When a customer doesn't use the dry-gas purge of his vacuum pump, a plug closes the port, leak-tight against the atmosphere, and he must be able to take it out with a common spanner. The port is G 1/8, threaded 14 mm deep from a flat spot face of 15.5 mm; round its mouth lies a seat 13.4 mm across and 1.15 mm deep for an O-ring of 10 × 1.5 mm. The yearly need is 1,500.

The seal wants a flat face and a fixed squeeze, so a 15 mm collar closes on the spot face, metal to metal. The O-ring below it is then pressed from 1.5 to 1.15 mm, by 23%, however hard the plug is tightened.

Stainless 304L suits the vacuum side. The plug is turned from 15 mm bar. A 13 mm hexagon measures 15 mm over its corners, so it is milled from the same diameter, above a 4 mm collar.

The tail is 12 mm long and ends 2 mm before the port's thread does, so the collar always seats first. A relief 2 mm wide and 8.2 mm across lets the thread run out before the collar and keeps its crests away from the O-ring. The total height outside is 11 mm, enough for a spanner.

CAD program (build123d, mm):

```python
"""Purge plug."""

from build123d import *

G18 = 9.73
COLLAR_D, PLUG_HEX, PLUG_COLLAR, PLUG_H = 15, 13, 4, 11
TAIL_L, RELIEF_D, RELIEF_W = 12, 8.2, 2


def section(*points):
    """Half the section of a round piece: (r, z), (r, z, chamfer) or (r, z, -fillet)."""
    with BuildSketch() as half:
        Polygon(*[p[:2] for p in points], align=None)
        for r, z, size in (p for p in points if len(p) > 2):
            (chamfer if size > 0 else fillet)(half.vertices().sort_by_distance((r, z, 0))[0], abs(size))
    return Plane.XZ * half.face()


PORT_TAIL = [(0, -TAIL_L), (G18 / 2, -TAIL_L, 0.7), (G18 / 2, -RELIEF_W), (RELIEF_D / 2, -RELIEF_W), (RELIEF_D / 2, 0), (COLLAR_D / 2, 0)]

with BuildPart() as plug:
    revolve(section(*PORT_TAIL, (COLLAR_D / 2, PLUG_H, 0.8), (0, PLUG_H)), Axis.Z)
    with BuildSketch(Plane.XY.offset(PLUG_COLLAR)):
        Circle(COLLAR_D)
        RegularPolygon(PLUG_HEX / 2, 6, major_radius=False, mode=Mode.SUBTRACT)
    extrude(amount=PLUG_H, mode=Mode.SUBTRACT)

result = plug.part
```
